- Closes the upper rear of a transport robot's operator tower, and comes off for service.
- Datum: the tower's middle plane, and the top edge of the fixed lower panel.
- Sides: the tower shell's inner walls stand 125 mm either side. Top: a cap's lower edge lies 425.3 mm up.
- Behind the opening, an aluminium channel 150 mm wide lies 4 mm inside the shell's rear edge. It has M4 threads 55 mm either side, at heights 50 and 390 mm.
- Blocks in the shell, level with the channel's face, have M4 threads 106 mm either side at the same heights.
- Plugs behind it, up to 48 mm either side and from 8 to 392 mm high, must lie open when it is off.
- It should finish flush with the shell and match its white. Load: a hand's push, indoors.
- 100 a year.

Everything here lies in one plane, so a flat ABS sheet, routed and painted white, does the job without a tool. A laser would melt its edges and give off toxic fumes, hydrogen cyanide among them. The channel sits 4 mm inside the shell's edge; a 4 mm sheet therefore ends flush, and the channel backs its middle 150 mm against a push.

The panel is 249.4 mm wide, which leaves 0.3 mm on each side. It starts 1 mm above the lower panel and is 424 mm high, so it stops 0.3 mm under the cap. One piece uncovers all the plugs at once.

Eight plain 4.5 mm holes take M4 screws: four into the channel and four into the shell's blocks. The outer four hold the shell's sides to the panel, and so to the channel. The clearance takes up the scatter between metal threads and bonded blocks.

The model, in CadQuery:

```python
"""Upper back. The origin is on the floor between the robot's drive wheels; x is forward, y is left, z is up.
The lower panel's top edge lies at z = 690, and the shell's rear edge at x = 295."""

import cadquery as cq

SIDES = (-1, 1)  # right and left, or rear and front
CLEAR = {3: 3.4, 4: 4.5, 5: 5.5, 6: 6.6, 8: 9}  # clearance holes, ISO 273
SKIN, SEAM, FIT = 3, 1, 0.3  # wall of the plastic covers, gap between them, play of a part that is set in
BLOCK_HOLE = 19
TOWER_X = 295
TOWER_HALF = 128
SHELL_TOP = 1115
BACK_T, BACK_SEAM, BACK_SCREWS_Z, BACK_SCREW_Y = 4, 690, (400, 660, 740, 1080), 55  # the two panels part at BACK_SEAM; the two lower screw heights are the lower panel's

SHELL_SCREW_Y = TOWER_HALF - SKIN - BLOCK_HOLE
BACK_SCREWS = [(s * y, z) for y in (BACK_SCREW_Y, SHELL_SCREW_Y) for z in BACK_SCREWS_Z for s in SIDES]
z0 = BACK_SEAM + SEAM
z1 = SHELL_TOP

screw_holes = (
    cq.Workplane("YZ", origin=(TOWER_X, 0, 0))
    .pushPoints([p for p in BACK_SCREWS if z0 < p[1] < z1])
    .circle(CLEAR[4] / 2)
    .extrude(BACK_T)
)

back = (
    cq.Workplane("XY", origin=(TOWER_X, 0, z0))
    .box(BACK_T, 2 * (TOWER_HALF - SKIN - FIT), z1 - z0, centered=(False, True, False))
    .cut(screw_holes)
)

result = back
```
